All heights are from the floor on which four terminal barrels stand.
- Job: insulates the terminals from each other at 600 V and stops the contacts being pushed back on plugging in.
- Barrels: 17 mm across, 35 mm high, 90° apart on a 36.5 mm circle; they need 0.4 mm of end float.
- Each has two M6 screws on its outward side, worked with the cover on, and a plate 7.2 mm wide that slides outward and stands 0.46 mm above the barrel's end.
- Collars round the barrels reach 6 mm. Walls 2 mm thick between them reach 12.5 mm, with spurs 4.4 mm wide at 12.9 mm radius.
- Central post: 9 mm across, top at 14 mm, bored for a 4.2 × 16 tapping screw.
- Conductors up to 21 mm² arrive from above, 2 mm inward of each barrel's axis.
- Room: 68 mm diameter up to 13 mm, 71 mm above.
- V0; 20,000 a year.

Four sleeves on one end plate do both jobs. Each sleeve surrounds a barrel with about 2 mm of V0 nylon, and the 3 mm plate sits 0.4 mm above the barrel ends, which sets their float.

The terminal screws have to be reached from the side. Holes there would need slides in the mould, so each sleeve has an open slot instead, 8.2 mm wide at its mouth. It also guides the pressure plate and runs 0.6 mm into the end plate for the plate's tail. The part then moulds between two plain mould halves.

The sleeves start at 6.5 mm, clear of the collars, and the spurs fit between them, so the cover cannot turn. All four sides are alike and it goes on in any of four positions. The single screw sits at the bottom of a central well, with a wall between it and the conductors. The wire entries are 11 mm, countersunk to lead the strands in.

The model, in FreeCAD:

```python
"""Terminal cover. z = 0 is the sleeves' mouth, 6.5 mm above the floor on which the barrels stand; _AT values are depths behind the plug's front edge."""

from math import radians, tan

import FreeCAD as App
import Part
from FreeCAD import Vector

DRAFT, WALL, PLAY = 0.6, 3, 0.25
SLOPE = tan(radians(DRAFT))
SHROUD_L = 67
PIN_CIRCLE_R, EARTH_ANGLE = 18.25, 30  # x points to the key on the plug's shroud; the earth barrel stands 30° round from it
FLANGE_BACK = SHROUD_L + WALL
BARREL_D, BARREL_L = 17, 35
BARREL_AT = FLANGE_BACK
THIN, PIN_FLOAT, TAIL_ROOM = 2, 0.4, 0.6
POCKET_R, POCKET_H = (BARREL_D + PLAY) / 2, 6
POST_H = 14
COVER_AT = BARREL_AT + POCKET_H + 0.5
SLEEVE_L = BARREL_AT + BARREL_L + PIN_FLOAT - COVER_AT
COVER_R, ENTRY_D, ENTRY_X, SLOT_W, CENTRE_R, CENTRE_HOLE_D = 29.5, 11, -2, 7.8, 8.6, 4.6
CENTRE_Z = BARREL_AT + POST_H - COVER_AT


def drafted(d, start, end):
    """A boss or core pin along z that is d across at its start and narrows toward its end."""
    length = abs(end - start)
    direction = Vector(0, 0, 1 if end > start else -1)
    return Part.makeCone(d / 2, d / 2 - length * SLOPE, length, Vector(0, 0, start), direction)


def slot_section(z):
    """The outline of a screw slot at height z, narrowed by the draft."""
    inset = z * SLOPE
    x1, x2 = inset, BARREL_D - inset
    y = (SLOT_W + 0.4) / 2 - inset
    return Part.makePolygon([
        Vector(x1, -y, z), Vector(x2, -y, z), Vector(x2, y, z), Vector(x1, y, z), Vector(x1, -y, z),
    ])


POLES = [
    App.Placement(Vector(0, 0, 0), App.Rotation(Vector(0, 0, 1), EARTH_ANGLE + 90 * k))
    * App.Placement(Vector(PIN_CIRCLE_R, 0, 0), App.Rotation())
    for k in range(4)
]  # earth, L1, L2, L3


def at_poles(shape):
    """Copies of shape at the four poles."""
    return [shape.transformed(pole.toMatrix()) for pole in POLES]


top = SLEEVE_L + WALL
part = Part.makeCylinder(COVER_R, WALL, Vector(0, 0, SLEEVE_L))
part = part.makeFillet(1, [e for e in part.Edges if e.BoundBox.ZMin > top - 0.01])
bosses = at_poles(drafted(2 * (POCKET_R + THIN + PLAY), SLEEVE_L, 0))
bosses.append(drafted(2 * CENTRE_R, SLEEVE_L, CENTRE_Z))
part = part.fuse(bosses).removeSplitter()
part = part.cut(at_poles(drafted(2 * (POCKET_R + SLEEVE_L * SLOPE), 0, SLEEVE_L)))

# slots for the terminal screws, which also guide the pressure plates
slot = Part.makeLoft([slot_section(0), slot_section(SLEEVE_L + TAIL_ROOM)], True, True)
part = part.cut(at_poles(slot))

# wire entries, and the well that keeps the screw away from them
entry_at = Vector(ENTRY_X, 0, top)
entry = Part.makeCylinder(ENTRY_D / 2, WALL, entry_at, Vector(0, 0, -1))
countersink = Part.makeCone(ENTRY_D / 2 + 1, ENTRY_D / 2, 1, entry_at, Vector(0, 0, -1))
part = part.cut(at_poles(entry.fuse(countersink)))
part = part.cut(drafted(2 * (CENTRE_R - THIN), top, CENTRE_Z + WALL))
part = part.cut(drafted(CENTRE_HOLE_D, CENTRE_Z + WALL, CENTRE_Z))

result = part.removeSplitter()
Part.show(result)
```
